- Holds a small gearmotor upright on a beam, shaft down, and keeps its pinion in mesh with a sliding rack.
- Datum: the shaft's axis at the gearbox's face.
- Gearbox: 4 mm boss; two M1.6 × 3 screws 9 mm apart, fore and aft, which may enter it by 1.5 mm only.
- Pinion: 14.6 mm across from 4 to 10 mm below the datum; over the teeth a 5.2 mm hub, which rises to 1.8 mm below it.
- Beam: top 10.8 mm down; outer face of its web 4.6 mm outboard. Slots, 5.9 × 2.2 mm clear, open upwards against that face. M3 bolts 15.8 mm down, at 10 mm ahead and 30 mm behind.
- Rack, inboard: smooth back at 9.2 mm at its foot, 11.1 mm down, from where it leans 0.6° towards the shaft as it rises; smooth lower edge at 5.2 mm. It stands between 5.1 and 12.7 mm down. The beam that carries it starts at 11.5 mm. The rack's own tongues cross the gap between its back and that beam; their tops are 9.3 mm down.
- The rack needs steering with 0.15 mm a side.
- Stall: 0.076 N·m.
- 5,000 a year.

The mesh stays true if the part that holds the motor also guides the rack, because no bolted joint then lies between them. So this is a single moulding: a plate under the gearbox, with a blade behind the rack's bar and a fence along its lower edge. Their draft is counted in, and the 0.15 mm holds at the rack's height.

The plate is 1.5 mm thick, which leaves the M1.6 × 3 screws exactly 1.5 mm of thread. Walls stand on the beam and stop 8 mm either side of the shaft, to clear the pinion's 7.3 mm radius. Ribs tie the blade to them over the top of the rack.

Two tongues, 5.6 mm wide, drop into the beam's slots and are bolted to its web. Their ends and those of the blade and fence are chamfered, since all enter blind from above.

Acetal slides dry on the rack. Everything draws downwards except the two bolt holes, which need one slide.

The model, in build123d:

```python
"""Motor bracket. The gearbox stands on z = 0. The sill is the beam under the bracket, the runner the beam that carries the rack. The rack runs between a blade and a fence of this one moulding, so no bolt's float reaches the mesh."""

import math
from build123d import *

GRID = 5  # hole pitch of panels, webs and arches
HOLE = 3.2  # clears M3, ISO 273 fine
PANEL_T = 2
BEAM = 10  # H section, square overall
WEB = 2.2
SLOT_PITCH = 10
LEG_L = 40
DRAFT = 0.6  # degrees, on moulded walls
STRIP_T = 1.5
FLOOR_W = 100
TOE_IN = 3  # degrees
HIP_DROP = 9.1
RAIL_X = FLOOR_W / 2 - BEAM / 2
SIN_TOE, COS_TOE = math.sin(math.radians(TOE_IN)), math.cos(math.radians(TOE_IN))
HIP_Z = (LEG_L - SLOT_PITCH / 2) * COS_TOE + (BEAM - WEB) / 2 * SIN_TOE
RAIL_Z = HIP_Z + HIP_DROP * COS_TOE + STRIP_T * SIN_TOE + WEB / 2
FLOOR_TOP = RAIL_Z + BEAM / 2 + PANEL_T
SILL_GAP = 2.5  # room for bolt heads and brackets under the sills
SILL_Z = FLOOR_TOP + SILL_GAP + BEAM / 2
POST_H = 10
RUNNER_X = 5 * GRID
GROOVE_PLAY, LIFT_PLAY = 0.15, 0.3  # each side of the rack; by how much the rack can lift
GUIDE_Z = FLOOR_TOP + POST_H + WEB / 2
MOTOR_X, MOTOR_Y = -41.5, -10
SHAFT_L = 10
BOSS_D = 4
MOTOR_BOLTS = 9
M1_6 = 1.6
SILL_TOP = SILL_Z + BEAM / 2
PINION_Z = SILL_TOP + 0.8  # its lower face, flush with the shaft's end and clear of the sill
MOTOR_Z = PINION_Z + SHAFT_L  # the gearbox's face
MODULE = 1
TEETH = 12
SHIFT = 0.3
MESH_PLAY = 0.1  # added to the centre distance, which may then close by 0.35 and open by 0.45
GEAR_H = 6
LEAD_IN = 0.6
RACK_X, RACK_Z = -RUNNER_X - BEAM / 2, GUIDE_Z + WEB / 2  # the runner's face, and the floor of its upper slots
RACK_LINE = RACK_X - MOTOR_X - MODULE * (TEETH / 2 + SHIFT) - MESH_PLAY  # runner to pitch line
RACK_BACK, SOLE_T = 2.3, 1.6  # runner to the toothed bar, where the bracket's blade runs; the sole under both
SOLE_W = RACK_LINE + MODULE + 0.2  # its smooth edge stands past the teeth
TONGUE_T = 1.8
TONGUE_W = 5.6
MOUNT_T, MOUNT_BACK, MOUNT_HALF, MOUNT_BOLT_Y = 1.5, 7, 24, 20  # motor bracket: wall, shaft to outer edge, half length, its bolts
MOUNT_BAY, MOUNT_END = 8, 4.5  # shaft to the walls beside the pinion; tongue below its bolt
DOWN = (Align.CENTER, Align.CENTER, Align.MAX)
TAPER = math.tan(math.radians(DRAFT))


def span(x0, x1, y0, y1):
    """A rectangle between these lines."""
    with BuildSketch(mode=Mode.PRIVATE) as sketch:
        with Locations(((x0 + x1) / 2, (y0 + y1) / 2)):
            Rectangle(x1 - x0, y1 - y0)
    return sketch.sketch


MOUNT_SEAT = -RAIL_X - WEB / 2 - MOTOR_X  # the sill's web, from the shaft
MOUNT_BOLTS = [(y - MOTOR_Y, SILL_Z - MOTOR_Z) for y in (-MOUNT_BOLT_Y, MOUNT_BOLT_Y)]  # y and z

front, rear, t = -MOUNT_HALF - MOTOR_Y, MOUNT_HALF - MOTOR_Y, MOUNT_T
to_sill, to_rack, to_bolt = [MOTOR_Z - t - z for z in (SILL_TOP, RACK_Z, SILL_Z)]
play = GROOVE_PLAY - to_rack * TAPER  # at the walls' roots; the draft gives the rest
blade, fence = RACK_X - RACK_BACK - MOTOR_X + play, RACK_X - SOLE_W - MOTOR_X - play
outer, inner = MOUNT_SEAT - TONGUE_T - to_bolt * TAPER, MOUNT_SEAT + to_bolt * TAPER
crossings = (-MOUNT_BAY - t, MOUNT_BAY + t, rear - 2 * t)
entering = [  # each with its depth
    (span(blade, blade + t, front, rear), to_rack - TONGUE_T - 2 * LIFT_PLAY),
    (span(fence - t, fence, MOUNT_BAY, rear), to_rack + SOLE_T + LEAD_IN),
    *[(span(outer, inner, y - TONGUE_W / 2, y + TONGUE_W / 2), to_bolt + MOUNT_END) for y, _ in MOUNT_BOLTS]]
standing = [span(outer, inner, front, -MOUNT_BAY), span(outer, inner, MOUNT_BAY, rear), *[span(outer, fence - t / 2, y, y + t) for y in crossings]]
ribs = [span(outer, blade + t / 2, y, y + t) for y in crossings]
plate = span(-MOUNT_BACK, blade + t, front, rear)
with BuildPart() as bracket:
    extrude(plate, amount=-t)
    for wall, depth in entering:
        extrude(Pos(0, 0, -t) * wall, amount=-depth, taper=DRAFT)
        chamfer([e for e in bracket.edges(Select.LAST) if abs(e.center().Z + t + depth) < 1e-3], LEAD_IN * 2 / 3)
    for wall in standing:  # on the sill
        extrude(Pos(0, 0, -t) * wall, amount=-to_sill, taper=DRAFT)
    for rib in ribs:  # over the rack
        extrude(Pos(0, 0, -t) * rib, amount=GEAR_H + 3 * LIFT_PLAY - to_rack, taper=DRAFT)
    Cylinder(BOSS_D / 2 + 0.03, t, align=DOWN, mode=Mode.SUBTRACT)  # N20 face: boss and two M1.6
    with GridLocations(0, MOTOR_BOLTS, 1, 2):
        Cylinder(M1_6 / 2 + 0.1, t, align=DOWN, mode=Mode.SUBTRACT)
    with Locations(*[Location((MOUNT_SEAT, y, z), (0, 90, 0)) for y, z in MOUNT_BOLTS]):
        Cylinder(HOLE / 2, 3 * TONGUE_T, mode=Mode.SUBTRACT)

result = bracket.part
```
